A 3 kW servo motor turns a robot's base joint through a pair of spur gears, and this is the small one on its shaft. The shaft is 22 mm in diameter and 55 mm long from the motor's flange face, with a 6 mm key, an M6 thread in its end and a 28 mm shoulder 7 mm from that face. The mating gear has 76 teeth of module 2 and is 20 mm wide, 41 to 61 mm from the flange face, with its axis 100 mm from the shaft's. The motor runs at 3,000 rpm and peaks at 23 N m, reversing constantly, in grease. Around the shaft is a bore of 66 mm. Yearly need: 400.

A centre distance of 100 mm at module 2 leaves 24 teeth. At the 24 mm pitch radius, 23 N m makes 960 N, which bends the teeth with about 70 MPa. The flanks roll under constant reversal, so the part is 16MnCr5, hobbed, case-hardened and ground in the bore.

The teeth are 22 mm wide and overlap the mating gear by 1 mm at each end, so small errors in height cost no contact. They lie at the far end of a 55 mm long body that runs back to the shaft's shoulder and overhangs the shaft's end by 7 mm. A screw and washer in the shaft's end can then clamp it against the shoulder.

The hub is 40 mm across, under the 43 mm root circle, so the hob runs out freely. Above the keyway 7.7 mm of steel remains below the tooth roots. The tips measure 52 mm and clear the 66 mm bore.

The model, in CadQuery:

```python
"""J1 pinion. Its toothed end is on z = 0, 62 mm from the motor's flange face, and +z runs toward the motor."""

import math
import cadquery as cq

module, teeth, width = 2, 24, 22
tip_r = module * (teeth + 2) / 2
shaft, key = 22, 6
bore = shaft / 2
hub_d, length = 40, 55
keyway_depth = bore + 2.8
BACKLASH = 0.08


def polar(r, angle):
    return r * math.cos(math.radians(angle)), r * math.sin(math.radians(angle))


def tooth_form(height):
    """Involute teeth of 20 degrees, the first on +x."""
    pitch_r, pressure = module * teeth / 2, math.radians(20)
    base_r, root_r = pitch_r * math.cos(pressure), pitch_r - 1.25 * module

    def half_angle(r):
        roll = math.acos(min(base_r / r, 1))
        return math.degrees((math.pi * module / 2 - BACKLASH) / (2 * pitch_r) + math.tan(pressure) - pressure - math.tan(roll) + roll)

    radii = (root_r, pitch_r, tip_r + 0.2)
    form = cq.Workplane("XY", origin=(0, 0, -20))
    for k in range(teeth):
        middle = 360 * k / teeth
        rising, falling = ([polar(r, middle + side * half_angle(r)) for r in radii] for side in (-1, 1))
        form = form.lineTo(*rising[0]) if k else form.moveTo(*rising[0])
        form = (
            form.threePointArc(rising[1], rising[2])
            .lineTo(*falling[2])
            .threePointArc(falling[1], falling[0])
        )
    return form.close().extrude(height)


def keyway():
    """DIN 6885 keyway through a hub."""
    return cq.Workplane("XY", origin=(0, 0, -1)).box(keyway_depth, key, length + 2, centered=(False, True, False))


hub_r = hub_d / 2
section = [
    (bore, 0.5), (bore + 0.5, 0),
    (tip_r - 0.5, 0), (tip_r, 0.5),
    (tip_r, width - 0.5), (tip_r - 0.5, width),
    (hub_r + 0.8, width), (hub_r, width + 0.8),
    (hub_r, length - 0.5), (hub_r - 0.5, length),
    (bore + 0.5, length), (bore, length - 0.5),
]

wheel = (
    cq.Workplane("XZ")
    .polyline(section)
    .close()
    .revolve(360, (0, 0), (0, 1))
    .intersect(tooth_form(90))
    .cut(keyway())
)

result = wheel
```
